The rear support of a carrier's load tray stands across two chassis rails, but its bolts miss the rails. Design the piece that gives each bolt something to hold.

Datum is the rail's inner face and its top. The rail is steel tube, 30 wide and 70 high, with 5 mm corner radii. The bolt is an M8, vertical, 14 mm in from that face, with its nut underneath. The support's foot is a flat bar 40 mm wide, centred on the bolt, and must lie flat on rail and piece alike. Fore and aft, the rail's face is free for 30 mm on each side of the bolt.

In a hard stop the foot tries to tip over its front or rear edge, so each bolt sees up to 1.9 kN of pull upward, and 270 N fore and aft. The frame is welded and painted, and works in mud. Quantity: 200 a year.

A flat lug welded to the rail's inner face does this with one laser cut and no fold. It is 6 mm S235, 40 mm wide like the foot above it, and 32 long. Its top is flush with the rail's, so the foot bears on both.

At the weld, 1,900 N x 14 mm on a 40 x 6 section gives 26,600 / 240 = 111 MPa, under the yield of 235. The rail's rounded corner leaves a groove along the top for a weld, which is ground flush so that the foot lies flat. Alone it would be too weak: it fuses to about 3 mm of depth, the upward pull opens it from below, and 26,600 / (40 x 3² / 6) = 443 MPa is over the yield. So a fillet weld with a 3 mm throat runs along the underside as well. Together the two are at least as deep as the plate, and the 111 MPa holds.

The hole is 9 mm, the normal clearance for M8. Beyond it 13.5 mm of plate remain, and the two free corners are rounded to 12 mm. Between the nut's corners and the rail 6.5 mm stay open, of which the lower weld takes 4.2.

CAD program (build123d, mm):

```python
"""Stand lug. Takes the rear stand's bolt"""

from build123d import *

M8_CLEAR = 9
CHASSIS_Y = 288
PLATE_T = 6
INNER_Y = CHASSIS_Y - PLATE_T
RAIL_W = 30
LUG_T = 6
STAND_W = 40
STAND_BOLT_Y = (160, 238)  # the rear stand uses the outer pair only
STAND_LUG_L = 32

with BuildPart() as lug:
    with BuildSketch() as face:
        Rectangle(STAND_LUG_L, STAND_W, align=(Align.MIN, Align.CENTER))
        fillet(face.vertices().group_by(Axis.X)[-1], 12)
        with Locations((INNER_Y - RAIL_W - STAND_BOLT_Y[1], 0)):
            Circle(M8_CLEAR / 2, mode=Mode.SUBTRACT)
    extrude(amount=-LUG_T)

result = lug.part
```
